- Fixed hollow axle of a motor wheel; 30,000 a year. Lengths run from its chassis end.
- Chassis: 20 mm socket, 14 deep, three flats 8 from the axis; three M2.5 screws on a 15.2 circle; sideways cable exit 6.5 wide, 6 deep.
- Bearings: 20 × 27 × 4 at 17.8 to 21.8; 10 × 22 × 6, held by its outside, at 42.8 to 48.8, with a 0.6 wave washer before it.
- Stator: bore 26.1, from 28.3 to 49.3, with a 2.9 wide tongue reaching in to radius 12.25.
- Drive board: face at 24.9, bore 22.3 with three flats 10.5 from the axis, three M1.6 screws on 26.6; an opening for the plugs, 68° wide and out to radius 18. A 1 mm thermal pad, pressed to 0.8, lies between board and shaft.
- Sensor board: 17.6 across, at 37, two M1.6 screws on 13.4.
- Cable: 9.5 mm stop against a face at 15.3; seal for an 11 mm bore, with a 12.4 mm barb, 1.8 long, at its inner end at 14.3. Plugs of 7 × 2.7 must reach the drive board.
- Loads: 120 N radial, 60 N axial at the tread (37.5 along, radius 50); 2 N m; 10 W of heat.

Strength, heat and wiring share one piece here, so I turn it from 6061 bar: light, and a good path for 10 W into the chassis. Both bearing seats and the stator's seat are cut in one chucking, which keeps the air gap even.

The worst bending is at the socket's edge: 120 × 23.5 + 60 × 50 = about 5,800 N mm. A 16 mm tube with the seal's 12.6 mm groove inside would see 24 MPa, far below yield.

A 22 mm collar stops the first bearing. Three flats on it clock the drive board, and run 0.8 mm into the 30 mm flange to leave room for a thermal pad. The flange carries the board on one side and the stator on the other. A 3 mm keyway takes the stator's tongue.

Inside, the bore steps down to a 7 mm rib, 1 mm thick, which the cable stop bears on. A 9 × 4.4 mm window lets the plugs out through the board's opening. Flats, notch, window and keyway are milled, and the part is anodised.

The model, in CadQuery:

```python
"""Shaft. z = 0 is the tread's middle, 37.5 from the chassis end, which points to -z."""

from math import cos, radians, sin
import cadquery as cq

LEAD = 0.3  # chamfer at the mouths of the wire bore and the seal's bore
BOSS_D, BOSS_Z, BOSS_BORE, BOSS_CHAMFER = 19.9, -37.5, 11, 0.4
FLAT_R, FLAT_L = 8, 14
MOUNT_CIRCLE, MOUNT_TAP_L, MOUNT_SINK_D = 15.2, 6, 2.9
NOTCH_AT, NOTCH_W, NOTCH_DEPTH, NOTCH_CORNER = 90, 6.5, 6, 1.4
COLLAR_D, COLLAR_FLAT_R, SEAT_D, SHAFT_END_Z = 22, 10.4, 26, 11.3
SHAFT_FLANGE_D, RELIEF_D, RELIEF_W = 30, 24, 2
KEYWAY_W, KEYWAY_FLOOR_R = 3, 12.1
WINDOW_AT, WINDOW_Z, WINDOW_W, WINDOW_H = 270, -12.4, 9, 4.4  # passes the harness's plugs
SENSOR_ROOM_D, SENSOR_Z, WIRE_BORE = 18, -0.5, 10
STOP_SEAT_D, STOP_Z, RIB_BORE, SEAL_FLOOR_Z = 9.5, -22.2, 7, -23.2
BARB_GROOVE_D, BARB_GROOVE_W = 12.6, 2
BACK_BEARING, BACK_BEARING_Z = (20, 27, 4), -19.7
FRONT_BEARING = (10, 22, 6)
FRONT_BEARING_Z = SHAFT_END_Z - FRONT_BEARING[2]
COLLAR_Z = BACK_BEARING_Z + BACK_BEARING[2]
WAVE_FITTED = 0.6
WAVE_Z = FRONT_BEARING_Z - WAVE_FITTED
RING_PLAY = 0.02
SHEETS, SHEET_T, STACK_Z = 42, 0.5, -9.2  # the stator's sheets, their thickness and where they start
STACK_L = SHEETS * SHEET_T
BOARD_Z = -12.6
BOARD_SCREW_CIRCLE = 26.6
SENSOR_SCREW_CIRCLE = 13.4
SENSOR_TAP_L = 3.6
PAD_FITTED = 0.8
STOP_FLANGE_L = 2.5


def polar(r, degrees):
    return r * cos(radians(degrees)), r * sin(radians(degrees))


def turned(corners):
    """A half section through corners (r, z), revolved about the axle."""
    return cq.Workplane("XZ").polyline(corners).close().revolve(360, (0, 0, 0), (0, 1, 0))


def drilled_depth(tap_length, pitch):
    return tap_length + 1.6 * pitch


def blind_hole(d, pitch, length, sink=0):
    """A tapped hole down from z = 0, with its core hole, drill point and countersink."""
    core, deep = (d - pitch) / 2, drilled_depth(length, pitch)
    mouth = [(sink / 2, 0), (d / 2, (d - sink) / 2)] if sink else [(d / 2, 0)]
    return turned([(0, 0), *mouth, (d / 2, -length), (core, -length), (core, -deep), (0, -deep - 0.6 * core)])


def shaft_section():
    """The shaft's half section in runs: outside from the boss to the outboard end, and back through the bores."""
    boss, back, collar, flange = BOSS_D / 2, (BACK_BEARING[0] - RING_PLAY) / 2, COLLAR_D / 2, SHAFT_FLANGE_D / 2
    seat, front, room, wire, stop = SEAT_D / 2, (FRONT_BEARING[1] + RING_PLAY) / 2, SENSOR_ROOM_D / 2, WIRE_BORE / 2, STOP_SEAT_D / 2
    bore, barb, barb_z, stop_z = BOSS_BORE / 2, BARB_GROOVE_D / 2, SEAL_FLOOR_Z - BARB_GROOVE_W, STOP_Z + STOP_FLANGE_L
    return {
        "boss": [(boss, BOSS_Z), (boss, BACK_BEARING_Z - 1), (back, BACK_BEARING_Z), (back, COLLAR_Z), (collar - 0.2, COLLAR_Z), (collar, COLLAR_Z + 0.2),
                 (collar, BOARD_Z), (flange, BOARD_Z)],
        "seat": [(flange, STACK_Z), (RELIEF_D / 2, STACK_Z), (RELIEF_D / 2, STACK_Z + RELIEF_W), (seat, STACK_Z + RELIEF_W),
                 (seat, SHAFT_END_Z - 0.5), (seat - 0.5, SHAFT_END_Z)],
        "rooms": [(front + 0.5, SHAFT_END_Z), (front, SHAFT_END_Z - 0.5), (front, WAVE_Z), (room, WAVE_Z), (room, SENSOR_Z)],
        "passage": [(wire + LEAD, SENSOR_Z), (wire, SENSOR_Z - LEAD), (wire, stop_z + 0.8), (stop, stop_z), (stop, STOP_Z), (RIB_BORE / 2, STOP_Z)],
        "mouth": [(RIB_BORE / 2, SEAL_FLOOR_Z), (barb, SEAL_FLOOR_Z), (barb, barb_z), (bore, barb_z), (bore, BOSS_Z + 2 * LEAD), (bore + LEAD, BOSS_Z)],
    }


def level(z):
    """A workplane across the axle at height z."""
    return cq.Workplane("XY", origin=(0, 0, z))


def radial(degrees, r, z):
    """A workplane at radius r whose normal points outward and whose x runs along the axle."""
    return cq.Workplane(cq.Plane(origin=(*polar(r, degrees), z), xDir=(0, 0, 1), normal=(*polar(1, degrees), 0)))


def cable_notch():
    """The cable notch across the boss's wall, up from z = 0, with its four edges rounded."""
    wide = NOTCH_W + 2.5 * NOTCH_CORNER
    cheeks = (
        level(0).box(BOSS_D, FLAT_R, NOTCH_DEPTH, centered=(True, False, False))
        .cut(level(0).circle(BOSS_BORE / 2).extrude(NOTCH_DEPTH))
        .cut(level(0).rect(NOTCH_W, BOSS_D).extrude(NOTCH_DEPTH))
        .edges("|Z")
        .edges(cq.selectors.BoxSelector((-wide / 2, -1, -1), (wide / 2, BOSS_D, NOTCH_DEPTH + 1)))
        .fillet(NOTCH_CORNER)
    )
    return level(0).box(wide, FLAT_R + 1, NOTCH_DEPTH, centered=(True, False, False)).cut(cheeks)


mount, sensor = blind_hole(2.5, 0.45, MOUNT_TAP_L, MOUNT_SINK_D), blind_hole(1.6, 0.35, SENSOR_TAP_L)
runs = shaft_section()
shaft = turned([(0, BOSS_Z), *runs["boss"], *runs["seat"], (0, SHAFT_END_Z)])

# the boss's flats hold the wheel in the chassis; the collar's clock the drive board and leave room for its pad
for r, first, length, width in (
    (FLAT_R, NOTCH_AT, FLAT_L, BOSS_D),
    (COLLAR_FLAT_R, WINDOW_AT, BOARD_Z + PAD_FITTED - BOSS_Z, SHAFT_FLANGE_D),
):
    shaft = shaft.cut(
        level(BOSS_Z).polarArray(r, first, 360, 3).rect(BOSS_D / 2, width, centered=(False, True)).extrude(length)
    )
shaft = shaft.faces("<Z").edges().chamfer(BOSS_CHAMFER)
shaft = shaft.cut(turned([(0, SHAFT_END_Z), *runs["rooms"], *runs["passage"], *runs["mouth"], (0, BOSS_Z)]))

# the notch lets the cable leave sideways under a bracket
shaft = shaft.cut(cable_notch().translate((0, 0, BOSS_Z)))

shaft = shaft.cut(radial(WINDOW_AT, 0, WINDOW_Z).slot2D(WINDOW_W, WINDOW_H, 90).extrude(SHAFT_FLANGE_D / 2))
shaft = shaft.cut(
    radial(WINDOW_AT, KEYWAY_FLOOR_R, STACK_Z + RELIEF_W)
    .rect(STACK_L, KEYWAY_W, centered=(False, True))
    .extrude(KEYWAY_W)
)

mount = mount.rotate((0, 0, 0), (1, 0, 0), 180)
shaft = shaft.cut(
    level(BOSS_Z)
    .polarArray(MOUNT_CIRCLE / 2, NOTCH_AT + 60, 360, 3)
    .eachpoint(lambda loc: mount.val().moved(loc), useLocalCoordinates=True)
)
shaft = shaft.cut(
    level(SENSOR_Z)
    .polarArray(SENSOR_SCREW_CIRCLE / 2, 0, 360, 2)
    .eachpoint(lambda loc: sensor.val().moved(loc), useLocalCoordinates=True)
)
shaft = shaft.cut(
    level(BOARD_Z)
    .polarArray(BOARD_SCREW_CIRCLE / 2, WINDOW_AT + 60, 360, 3)
    .circle(1.6 / 2)  # M1.6, through the flange into the relief
    .extrude(STACK_Z - BOARD_Z)
)

result = shaft
```
